Inside a turning litter globe, this part lets clean litter through into a pocket and holds back the clumps.

- Litter: 4.5 kg, grains up to 4 mm; all of it may lie on the part (44 N). Clumps from 20 mm up must stay in front.
- Datum: globe axis and the plane of its seam (16 mm behind the middle of its length), x right, y back, z up. The front face passes x = -173.5, z = 17, is skewed 17° about the vertical and leans 8°.
- Globe wall: inner radius 226 at the seam, narrowing to both ends; the flat back is at y = 160.5. It moves and shrinks on its own. Its ribs lap the front face, and hold the part when litter pushes from behind on its way back: one along the rear edge, reaching 7 mm in from the flat back, and two short ones at the forward edge, at z = 13 and -95.
- Pocket wall above: its lower edge is at z = 22. It offers three 3.5 mm screws parallel to x, 14 mm above this part's top edge, at -95, 48 and 140 mm along it.
- Liner rim below, at z = -132.
- Urine and washing. 30,000 a year.

Grains of 4 mm must run through quickly while a 20 mm clump stays, so the holes are 22 x 9 mm. At a pitch of 34 x 13 mm, 45 % of the field is open. PP stands urine and washing, and each hole is a plain shut-off in the mould.

The plate is 2.5 mm thick, about 300 mm long and 146 mm high. It stays 0.8 mm clear of the globe, which leaves room for PP's shrinkage.

A plate this thin would sag under 44 N. Three upright webs behind it reach to within about 1 mm of the globe's wall and rest there under load. One long rib, 12 mm deep, ties them together; it stops 6 mm short of the wall so that litter passes behind it.

Three tabs bridge the slot to the pocket wall and take the screws. Their seats stand square to the screws, although the plate is skewed.

The model, in CadQuery:

```python
"""Sieve. x runs to the back, y up, and the face that the cat sees is z = 0."""

from math import asin, cos, degrees, radians, sin, tan
import cadquery as cq

WALL = 3.5
DRAFT = 0.6
DOWN = (0, 0, -1)
SIDES = (1, -1)
GLOBE_R, SEAM_SLOPE = 229.5, 1.5
SHOULDER_R, SHOULDER_CENTRE = 193, (35, 55)
FACE_Y, FACE_R, FACE_SLOPE, FACE_FILLET = -196, 153, 3, 10
BACK_Y, BACK_FILLET = 164, 10
LINER_Z = -132
SIEVE_X, SIEVE_TOP, SIEVE_SKEW, SIEVE_LEAN, SIEVE_WALL, SIEVE_SLOT = -173.5, 17, 17, 8, 2.5, 5
MESH_HOLE, MESH_PITCH, MESH_ROWS, MESH_FIELD = (22, 9), (34, 13), 10, (188, 176)
SIEVE_WEBS = (-37, 31, 99)
SIEVE_RIB_ROW = 5.5
EDGE_GAP = 0.8
TABS_X, TAB_WIDE, TAB_HIGH, TAB_BACK = (-95, 48, 140), 14, 14, 7
RIB_HIGH = 1.2


def shoulder(angle, side, grow):
    r = SHOULDER_R + grow
    return SHOULDER_CENTRE[0] + r * cos(radians(angle)), side * (SHOULDER_CENTRE[1] + r * sin(radians(angle)))


def half_section(side, grow=0.0):
    """The globe's outline (r, y) from the seam to the front (-1) or back (1), grown by grow."""
    flat, slope = (BACK_Y + grow, 0) if side > 0 else (grow - FACE_Y, FACE_SLOPE)
    end = degrees(asin((flat - slope - SHOULDER_CENTRE[1]) / (SHOULDER_R + grow)))
    cap = [(0, side * flat), (FACE_R, side * flat)][:2 if slope else 1]
    seam, middle, tip = (shoulder(a, side, grow) for a in (SEAM_SLOPE, 20, end))
    outline = (
        cq.Workplane()
        .polyline([seam, (GLOBE_R + grow, 0), (0, 0), *cap, tip])
        .threePointArc(middle, seam)
        .close()
        .val()
    )
    return (
        cq.Sketch()
        .face(outline)
        .vertices(cq.selectors.NearestToPointSelector((*tip, 0)))
        .fillet(max((BACK_FILLET if side > 0 else FACE_FILLET) + grow, 1))
    )


SIEVE = cq.Plane(
    origin=(SIEVE_X, 0, SIEVE_TOP),
    xDir=(sin(radians(SIEVE_SKEW)), cos(radians(SIEVE_SKEW)), 0),
    normal=(1, -tan(radians(SIEVE_SKEW)), -tan(radians(SIEVE_LEAN))),
)


def barrel(grow=0.0):
    """The globe's body in the sieve's frame."""
    back, front = (
        cq.Workplane().placeSketch(half_section(side, grow)).revolve(360, (0, 0, 0), (0, 1, 0))
        for side in SIDES
    )
    return cq.Workplane(obj=SIEVE.toLocalCoords(back.union(front).val()))


def sieve_plan(gap, height):
    """The part of the sieve's plane that keeps gap from the globe's wall, as a plate that rises from the sieve's back."""
    deep = SIEVE_TOP - LINER_Z - 2.5 - gap
    outline = cq.Workplane(origin=(0, -deep / 2, -SIEVE_WALL)).rect(500, deep).val()
    cut = barrel(-WALL - gap).val().intersect(cq.Face.makeFromWires(outline))
    return cq.Workplane(obj=cut.Faces()[0]).extrude(height)


def beyond(point, way, offset=0.0):
    """A block that fills the space on the way side of a plane."""
    return cq.Workplane(cq.Plane(point, normal=way)).workplane(offset=offset).rect(99, 99).extrude(99)


def sieve_tab(x):
    """It bridges the slot, and reaches up behind the pocket wall."""
    top, deep = TAB_HIGH + 6, 2 * TAB_BACK
    # the face of a tab that lies on its boss; its normal runs along the screw
    seat = (x, TAB_HIGH, -TAB_BACK)
    screw = SIEVE.toLocalCoords(SIEVE.origin + cq.Vector(1, 0, 0))
    notch = beyond(seat, screw).intersect(beyond((x, SIEVE_SLOT - 0.8, -deep), (0, 1, tan(radians(DRAFT)))))
    hole = cq.Solid.makeCone(2.4, 2.4 + deep * tan(radians(DRAFT)), deep, cq.Vector(x - 0.4, TAB_HIGH - 0.2, -deep))
    return (
        cq.Workplane(origin=(x, top / 2 - 1, -deep))
        .rect(TAB_WIDE, top + 2)
        .extrude(deep, taper=DRAFT)
        .intersect(beyond(seat, screw, -SIEVE_WALL))
        .intersect(beyond((x, 0, -SIEVE_WALL), (0, 1, tan(radians(2)))))
        .cut(notch)
        .cut(cq.Workplane(obj=hole))
    )


(long, high), (along, down) = MESH_HOLE, MESH_PITCH
through = SIEVE_WALL + RIB_HIGH
sieve, margin = sieve_plan(EDGE_GAP, SIEVE_WALL), sieve_plan(4.5, through)
for x in TABS_X:
    sieve = sieve.union(sieve_tab(x))

field = cq.Workplane(origin=(-20, 0, -SIEVE_WALL)).ellipse(*MESH_FIELD).extrude(through)
inside = margin.intersect(field)

# staggered in pairs of rows
spots = [(150 - along * (k + (row + 1) // 2 % 2 / 2), -14 - down * row) for row in range(MESH_ROWS) for k in range(-1, 9)]
mesh = (
    cq.Workplane(origin=(0, 0, -SIEVE_WALL))
    .pushPoints(spots)
    .rect(long, high)
    .extrude(through)
    .intersect(inside)
)
holes = [s for s in mesh.solids().vals() if s.Volume() > long * high / 3 * through]
sieve = sieve.cut(cq.Workplane(obj=cq.Compound.makeCompound(holes)))

# ribs that step between the holes
ribs = (
    cq.Workplane()
    .pushPoints([(x + along / 2, y) for x, y in spots])
    .rect(3, down - 1)
    .extrude(RIB_HIGH)
    .intersect(inside)
)

# the bead that ends the mesh
bead = (
    cq.Workplane(origin=(-20, 0, 0))
    .ellipse(*(r + 4 for r in MESH_FIELD))
    .ellipse(*(r + 1.5 for r in MESH_FIELD))
    .extrude(RIB_HIGH)
    .intersect(margin)
)

# webs that carry the litter's weight into the shells
tall = SIEVE_TOP - LINER_Z - 6
webs = (
    cq.Workplane(cq.Plane((0, -2 - tall / 2, -SIEVE_WALL), (1, 0, 0), DOWN))
    .pushPoints([(x, 0) for x in SIEVE_WEBS])
    .rect(2.4, tall)
    .extrude(80, taper=DRAFT)
    .intersect(barrel(-WALL - EDGE_GAP - 0.2))
)

# a rib along the span; the litter passes behind it
span = (
    cq.Workplane(cq.Plane((0, -14 - down * SIEVE_RIB_ROW, -SIEVE_WALL), (1, 0, 0), DOWN))
    .rect(400, 2.2)
    .extrude(12, taper=DRAFT)
    .intersect(barrel(-WALL - 6))
)

result = sieve.union(ribs).union(bead).union(webs).union(span)
```
